Two camera pods, one on each side of a head, tilt together on this part.

Datum: head's middle plane; y to the left.

- Bearings 25 × 37 × 7: left at y 51 to 58; right at y −49.8 to −56.8, pushed inward by a spring.
- Lip seals run on 25 mm, at y ±58.5 to ±63.5.
- From the left, in this order: code ring (y 10 to 20), worm wheel (20 to 50), 1 mm spacer. All have 25 mm bores; the wheel has a 5 mm key.
- Pod hubs: 25 mm bore, y ±68 to ±87, 5 mm keys.
- One 3 mm cable goes to each pod from inside the head. None may show. A nylon sleeve, 13.9 mm outside, 12.4 mm inside and 5 mm long, is glued into the hole where they enter the shaft.
- Load: 100 N on a pod's front, 125 mm from the axis and 108 mm from the middle.
- Rain outside; 150 a year.

100 N on a pod gives 12.5 N m of torque and, at the bearing, 5.4 N m of bending. To hold that torque, the worm pushes on the wheel's teeth with 500 N, 25 mm from the axis, which bends the shaft more: by about 10 N m between the bearings. A 25 mm shaft with a 14 mm bore sees only about 7 MPa from that bending and 4.5 MPa of shear from the torque, and 303 stainless yields at about 200 MPa. So strength leaves room for the cables, and the bore hides them. They enter through one 14 mm hole at y −20, in the thickest part, and part to left and right inside.

A 28.5 mm collar runs from y −49.8 to 10. Its left end is the stop for code ring, wheel, spacer and bearing, stacked in that order; its right end backs the other bearing.

Outside the collar all is 25.01 mm: a press fit for the bearings, while the other parts are bored to slide. The ends taper over 2 mm to lead them on. Three keyways, 3 mm deep, take the wheel's 20 mm key and the pods' 12 mm keys.

303 stainless turns well and stands rain, but less well than 304: where salt water gets under the seals, it can pit.

CAD program (FreeCAD, mm):

```python
"""Tilt shaft, drawn upright: its z is the head's y, to the left, from the same middle plane."""

import FreeCAD as App
import Part
from FreeCAD import Vector

SIDES = (1, -1)  # left, right


def frame(origin, z_dir, x_dir):
    return App.Placement(origin, App.Rotation(x_dir, z_dir.cross(x_dir), z_dir, "ZXY"))


KEY_W = 5
KEY_IN_SHAFT = 3
HEAD_HALF = 65
SIDE_T = 6
SIDE_PAD = 2
SHAFT_D = 25.01
SHAFT_BORE = 14
WAVE_SPRING = (31, 36.5, 1.2)  # behind the right bearing, which floats: bore, outside, fitted height
BEARING_TOP = 6
WORM_Z = 32
WHEEL_FACE = 10
WHEEL_HIGH = WORM_Z + WHEEL_FACE / 2
WHEEL_KEY, WHEEL_KEY_Z = 20, 22
RING_T = 10
RING_HIGH = WHEEL_HIGH + RING_T
SIDE_BASE = HEAD_HALF - SIDE_T - SIDE_PAD
POD_WALL = 3
POD_GAP = 3
POD_HUB_L = 16
POD_KEY = 12
SHAFT_END = HEAD_HALF + POD_GAP + POD_WALL + POD_HUB_L
SHAFT_COLLAR, SHAFT_STEPS = 28.5, (BEARING_TOP - SIDE_BASE + WAVE_SPRING[2], SIDE_BASE - RING_HIGH)
SHAFT_KEYS = [(SIDE_BASE - WHEEL_KEY_Z, WHEEL_KEY), *[(s * (SHAFT_END - POD_HUB_L / 2 - 1), POD_KEY) for s in SIDES]]
SHAFT_PORT = (-20, 14)
PORT_TURN = 45


def half_section(*outlines):
    """The section of a round piece, from (radius, height) points."""
    points = [Vector(r, 0, z) for outline in outlines for r, z in outline]
    return Part.Face(Part.makePolygon(points + points[:1]))


def pin(diameter, length, at):
    """The room of a round hole that goes in from the frame at."""
    return Part.makeCylinder(diameter / 2, length, Vector(0, 0, -length)).transformed(at.toMatrix())


def slot(length, depth, at):
    """A parallel key's seat, along the x of its frame."""
    r = KEY_W / 2
    x = length / 2 - r
    seat = Part.Wire([
        Part.LineSegment(Vector(-x, -r, 0), Vector(x, -r, 0)).toShape(),
        Part.Arc(Vector(x, -r, 0), Vector(x + r, 0, 0), Vector(x, r, 0)).toShape(),
        Part.LineSegment(Vector(x, r, 0), Vector(-x, r, 0)).toShape(),
        Part.Arc(Vector(-x, r, 0), Vector(-x - r, 0, 0), Vector(-x, -r, 0)).toShape(),
    ])
    return Part.Face(seat).extrude(Vector(0, 0, depth)).transformed(at.toMatrix())


def key_seat(z):
    return frame(Vector(SHAFT_D / 2 - KEY_IN_SHAFT, 0, z), Vector(1, 0, 0), Vector(0, 0, 1))


SHAFT_OUT = [(SHAFT_D / 2 - 1, -SHAFT_END), (SHAFT_D / 2, 2 - SHAFT_END), (SHAFT_D / 2, SHAFT_STEPS[0]), (SHAFT_COLLAR / 2, SHAFT_STEPS[0]), (SHAFT_COLLAR / 2, SHAFT_STEPS[1]),
             (SHAFT_D / 2, SHAFT_STEPS[1]), (SHAFT_D / 2, SHAFT_END - 2), (SHAFT_D / 2 - 1, SHAFT_END)]
SHAFT_PORT_AT = App.Placement(Vector(0, 0, 0), App.Rotation(Vector(0, 0, 1), PORT_TURN)) * frame(
    Vector(0, -SHAFT_COLLAR / 2, SHAFT_PORT[0]), Vector(0, -1, 0), Vector(1, 0, 0))

section = half_section(SHAFT_OUT, [(SHAFT_BORE / 2, SHAFT_END), (SHAFT_BORE / 2, -SHAFT_END)])
shaft = section.revolve(Vector(0, 0, 0), Vector(0, 0, 1), 360)
shaft = shaft.cut([slot(length, KEY_W, key_seat(z)) for z, length in SHAFT_KEYS] + [pin(SHAFT_PORT[1], SHAFT_COLLAR / 2, SHAFT_PORT_AT)])

result = shaft.removeSplitter()
Part.show(result)
```
